Where a pair of links is pinned to a rectangular tube, the thin walls cannot carry a bearing. Design what goes through the tube to hold one.

The tubes are 100 mm wide, with walls of 3 or 4 mm. A 25 mm pin crosses them. It turns in two flanged bronze bushes, one from each end: 30 mm outside, 17.5 mm long under a flange of 35 x 2.5 mm. The links run on both sides, with their inner faces 112 mm apart, and should have about half a millimetre of play against each flange.

The pin load reaches 3 kN with the heaviest glass, and the links swing slowly through 70 degrees. The two bushes must line up even though the tube is welded. We use 1800 a year.

One sleeve right through the tube keeps both bushes on a common axis and spreads the load into two walls. It is turned from S235 hollow bar, welded into both walls, and only then bored to 30 mm H7, because the weld would pull a finished bore out of round.

The length follows from the links: 112 mm less two 2.5 mm flanges and 0.5 mm of play on each side gives 106 mm. The sleeve therefore stands 3 mm out of the tube at each end, which gives the fillet weld a corner to sit in.

Outside it is 40 mm, so 5 mm of wall remains around the bushes and the flanges land fully on its ends. Half-millimetre chamfers lead the bushes in. Each bush carries 1.5 kN on 25 x 20 mm, or 3 MPa.

CAD program (FreeCAD, mm):

```python
"""Link boss."""

import FreeCAD as App
import Part
from FreeCAD import Vector

LINK_BOSS = (40, 106)
LINK_BUSH = (25, 30, 17.5, 35, 2.5)  # bore once pressed in, outside, length under the flange, flange, its thickness


def turned(*profile):
    """Revolves (radius, z) points about z."""
    points = [Vector(r, 0, z) for r, z in profile]
    face = Part.Face(Part.makePolygon(points + points[:1]))
    return face.revolve(Vector(0, 0, 0), Vector(0, 0, 1), 360)


def ring_profile(bore, outside, z0, z1, edge=0.5):
    a, b = bore / 2, outside / 2
    return [(a + edge, z0), (b - edge, z0), (b, z0 + edge), (b, z1 - edge), (b - edge, z1), (a + edge, z1), (a, z1 - edge), (a, z0 + edge)]


def sleeve(bore, outside, length):
    return turned(*ring_profile(bore, outside, -length / 2, length / 2))


result = sleeve(LINK_BUSH[1], *LINK_BOSS)
Part.show(result)
```
